Between the resin switch housing and its drive we need a part that ties the front of the switch to the cubicle wall. It also keeps the rotor's shaft in and connects the metal parts to earth.

Positions are x right and z up from the shaft axis, in mm, on the housing's front face.

- Cubicle wall: four M6 at x ±139, z 105 and −100.
- Drive studs, M8: (35, −74), (37, 37), (−70, −74), (−112, 35).
- Housing fixings, M8: (±131, 7). The copper earth bar lands on the left one.
- Shaft: 19.94 across; its 28.6 collar lies just behind the face.
- Shaft sleeve: M5 earthing screw at (−20.5, 0).
- Gas valve: 24 mm neck at (111, −29), earthed by a spring washer 24.7 inside, 29.6 outside.

Gas pushes the shaft forward with 14 N. The lever brings up to 80 N m. Indoors, 1,500 a year.

Everything it meets lies in one plane, so a flat plate does it: 3.42 mm mild steel, laser-cut, 312 x 246 mm. The housing backs it behind the drive studs, and their clamping force runs straight through the sheet into the resin's fixings.

The shaft hole is 22 mm. It clears the turning shaft by 1 mm all round, yet overlaps the collar by (28.6 − 22) / 2 = 3.3 mm, which easily holds 14 N.

The valve hole is 25 mm. It leaves 0.5 mm round the neck, and the spring washer still bears on its rim.

Holes are 7 mm for M6 and 9 mm for M8, so small errors in the cast housing and the cubicle wall can be taken up. The corners reach 17 mm or more beyond the M6 centres.

It is powder-coated black against rust. The coating would insulate, so the earthing places are masked and stay bare.

CAD program (CadQuery, mm):

```python
"""Mounting plate, drawn flat: y here is the brief's z, and z runs from the housing's face toward the drive."""

import cadquery as cq

PLATE = 3.42
CLEAR = {4: 4.1, 5: 5.5, 6: 6.4, 8: 9, 10: 11, 12: 13}
EARTH_Z = 7
VALVE_AT = (111, -29)
RING_T = 1.5
RING_SEAT = (22.5, 1)
WAVE = (24.7, 29.6, 0.4, 1.5)
RING_PROUD = RING_T - RING_SEAT[1]
VALVE_NECK = (24, PLATE + WAVE[3] - RING_PROUD)
BLACK_BOLTS = [(131, EARTH_Z), (-131, EARTH_Z)]
STUDS = [(35, -74), (37, 37), (-70, -74), (-112, 35)]
SLEEVE_SCREW = (-20.5, 0)  # earths the seal sleeve and its shaft
SHAFT_D = 20
BLACK_EDGE = [(-156, -119), (156, -119), (156, 127), (-156, 127)]
BLACK_HOLES = [(x, z) for x in (139, -139) for z in (105, -100)]

holes = (
    cq.Workplane("XY")
    .pushPoints(BLACK_HOLES).circle(7 / 2)
    .pushPoints(STUDS + BLACK_BOLTS).circle(CLEAR[8] / 2)
    .pushPoints([(0, 0)]).circle((SHAFT_D + 2) / 2)
    .pushPoints([SLEEVE_SCREW]).circle(CLEAR[5] / 2)
    .pushPoints([VALVE_AT]).circle((VALVE_NECK[0] + 1) / 2)
    .extrude(PLATE)
)

result = (
    cq.Workplane("XY")
    .polyline(BLACK_EDGE)
    .close()
    .extrude(PLATE)
    .edges("|Z")
    .fillet(4)
    .cut(holes)
)
```
